A magnetic reader counts a cart axle's turns, and needs a holder. Origin: the axle's centre, in the plane of the encoder ring's inner face. U points to the cart's middle, V up, W along the axle toward the ring.

The ring is 81.5 in diameter and fills W 0 to 10. The reader, 25 (U) × 35 (V) × 10 (W), fills the same W range beside it at axle height, with its reading face at U 41.25. That is a gap of 0.5, which must be settable because the frame is welded and scatters by a few millimetres. The reader has two M3 through holes, 17 behind its face and 28 apart in V.

A steel cross bar offers a vertical face at U 0, from V 58.7 to 78.7, tapped M6 at V 68.7, W 15 and 37. The only load is the reader and its cable, with vibration. Indoors, dusty; 40 a year.

The two mounting faces stand at right angles, so one fold joins them. I laser-cut the blank from 3 mm S235, bend it once and zinc-plate it; paint would build up under the reader.

The foot is 24 high and lies on the cross bar, with two 6.6 holes for the M6 screws. From the fold, the plate runs toward the cart's middle just behind the ring's plane, W −3 to 0, then turns down as a 24 mm wide arm beside the ring. The arm starts at U 45.25, which keeps it 4.5 clear of the rim, and reaches past the reader's lower screw.

The reader's screws pass through slots 3.4 wide that give 3 mm each way along U. The fitter sets the 0.5 gap with a feeler and tightens. At 3 mm the short arm is stiff for so light a reader.

The model, in OpenSCAD:

```openscad
/*
Encoder bracket. From the axle's centre, x is U and y is V, but z is -W; the foot is screwed to the cross bar's face at x = 0.
*/

$fn = 96;
eps = 0.01;

WHEEL_D = 200;
WHEELBASE = 880;
FLANGE_H = 15;
RAIL_Z = FLANGE_H;  // top of the rails, on which the treads run
AXLE_X = WHEELBASE / 2;
AXLE_Z = RAIL_Z + WHEEL_D / 2;
UCP_H = 57.2;  // shaft height
TUBE = 60;
SHIM_T = 1.5;  // picked from 0.5 to 2.5, so that all four wheels bear on level rails
TIE_W = 30;  // the cross bar, along U and V
TIE_H = 20;
PLATE_Z = AXLE_Z + UCP_H + SHIM_T;  // underside of the bearing plates
TIE_Z = PLATE_Z + TIE_H / 2;
RECESS_X = -AXLE_X - TUBE / 2;
ENCODER_D = 81.5;
ENCODER_GAP = 0.5;
READER_L = 25;
READER_W = 35;
READER_PITCH = 28;
READER_SCREW_X = 17;
ENCODER_BRACKET_T = 3;
ENCODER_BRACKET_SCREWS = [18, 40];
READER_SET = 6;  // slots set the reader's gap
READER_X = ENCODER_D / 2 + ENCODER_GAP;
READER_HOLES = [for (s = [-1, 1]) [READER_X + READER_SCREW_X, s * READER_PITCH / 2]];
CLEARANCE = [[3, 3.4], [6, 6.6]];

t = ENCODER_BRACKET_T;
tie = TIE_Z - AXLE_Z;
start = RECESS_X + TIE_W + AXLE_X;
near = READER_X + 4;
far = READER_X + READER_L + 3;
low = -READER_W / 2 - 5;
corner_r = 3;

function arc(centre, r, from, to) =
    [for (a = [from : 3.75 : to]) centre + r * [cos(a), sin(a)]];

module slot(pitch, d) {
    hull()
        for (s = [-1, 1])
            translate([s * pitch / 2, 0]) circle(d = d);
}

module outline() {
    difference() {
        polygon(concat(
            [[start + 2 * t, tie - 12], [near - 20, tie - 12], [near, tie - 32]],
            arc([near + corner_r, low + corner_r], corner_r, 180, 270),
            arc([far - corner_r, low + corner_r], corner_r, 270, 360),
            [[far, tie - 15], [far - 27, tie + 12], [start + 2 * t, tie + 12]]
        ));
        for (p = READER_HOLES)
            translate(p) slot(READER_SET, lookup(3, CLEARANCE));
    }
}

// Section of the folded foot, with its outer face at x = 0 and the sheet's underside at y = 0; inside radius t.
module fold(length) {
    translate([2 * t, -t])
        intersection() {
            difference() {
                circle(r = 2 * t);
                circle(r = t);
            }
            translate([-2 * t, 0]) square(2 * t);
        }
    translate([0, -t - length]) square([t, length]);
    translate([2 * t, 0]) square([t, t]);  // runs on into the sheet
}

difference() {
    union() {
        linear_extrude(t) outline();
        translate([start, tie, 0])
            rotate([90, 0, 0])
                linear_extrude(24, center = true)
                    fold(ENCODER_BRACKET_SCREWS[1] + 11 - 2 * t);
    }
    for (y = ENCODER_BRACKET_SCREWS)
        translate([start - eps, tie, t - y])
            rotate([0, 90, 0])
                cylinder(d = lookup(6, CLEARANCE), h = t + 2 * eps);
}
```
